Crossed rollers, 3.5 mm in diameter and 3.4 mm long, with 0.3 mm chamfers at both ends, carry a slide's block. They run along its flank, turn round at each end and come back through the block. Design the piece that guides them inside the turns and on the way back. Each circuit gets two, put in from opposite ends.

Measured at the block's end face:
- Loaded row and return row lie 7.5 mm apart, at one height. The turn's axis lies midway, and the flank 3.15 mm outside it.
- The return hole is 6.5 mm wide and runs 54 mm through the block.
- An end cap forms the outside of the turn. Its pocket for this piece has a 3.25 mm radius and is 6.2 mm high.
- Grease arrives from above, halfway along the hole.
- Rollers stand at 45°, alternately crossed, must not tip over, and move at 250 mm/s.

4,000 pieces a year.

A crossed roller keeps its attitude only in a square passage standing on its corner. Mine is 3.8 mm across, with the corners cut at 2.4 mm from the centre, so a roller has 0.3 mm of play.

As a closed tube 54 mm long, that passage would need a long, thin core. I split it lengthwise. Each guide is a half spool for the turn with the upper half of the tube attached, and the same piece from the other end, turned over, brings the lower half. One mould serves all four.

Acetal slides well against steel and needs little grease. The tube is 6.4 mm across, a loose fit in the hole, with walls of 0.8 mm at the thinnest. At 53.8 mm it stays just short of the block. The spool is 6 mm high with a 3.15 mm radius. A slide in the mould forms its waist. A 1.5 mm hole at mid-length lets the grease in.

The part in CadQuery (millimetres):

```python
"""Return guide. A spool on the upper half of a return tube, which plugs into the block; the guide from the other end brings the lower half."""

import math

import cadquery as cq

RACE_X = 22.1
TURN_R, WAY_W, WAY_REACH = 3.75, 3.8, 2.4  # the way through turns and return tubes: a square on its diagonal, with cut corners
TURN_X = RACE_X - TURN_R
RETURN_D = 6.5
BLOCK_L = 54
BLOCK_W = 43
FLANK_X = BLOCK_W / 2
GUIDE_R = FLANK_X - TURN_X
GUIDE_H = 6
GUIDE_PLAY = 0.1
TUBE_D, TUBE_L, GREASE_HOLE_D = RETURN_D - GUIDE_PLAY, BLOCK_L - 2 * GUIDE_PLAY, 1.5  # each spool carries one half of a return tube


def roller_way(x):
    """Its section, about the rollers' centres at x."""
    r = WAY_REACH
    c = WAY_W / math.sqrt(2) - WAY_REACH  # half the width of a cut corner
    points = [(r, -c), (r, c), (c, r), (-c, r), (-r, c), (-r, -c), (-c, -r), (c, -r)]
    return cq.Workplane("XZ").center(x, 0).polyline(points).close()


def half_turn(radius, height):
    """Half a turn about z, toward +y, of a core with the rollers' way taken from it."""
    core = (
        cq.Workplane("XZ")
        .rect(radius, height, centered=(False, True))
        .revolve(180, (0, 0), (0, 1))
    )
    way = roller_way(TURN_R).revolve(180, (-TURN_R, 0), (-TURN_R, 1))
    return core.cut(way)


tube = (
    cq.Workplane("XZ")
    .center(-TURN_R, 0)
    .moveTo(TUBE_D / 2, 0)
    .threePointArc((0, TUBE_D / 2), (-TUBE_D / 2, 0))
    .close()
    .extrude(TUBE_L)
    .cut(roller_way(-TURN_R).extrude(TUBE_L))
)
grease_hole = (
    cq.Workplane("XY", origin=(-TURN_R, -BLOCK_L / 2, 0))
    .circle(GREASE_HOLE_D / 2)
    .extrude(TUBE_D)
)
guide = half_turn(GUIDE_R, GUIDE_H).union(tube).cut(grease_hole)

result = guide
```
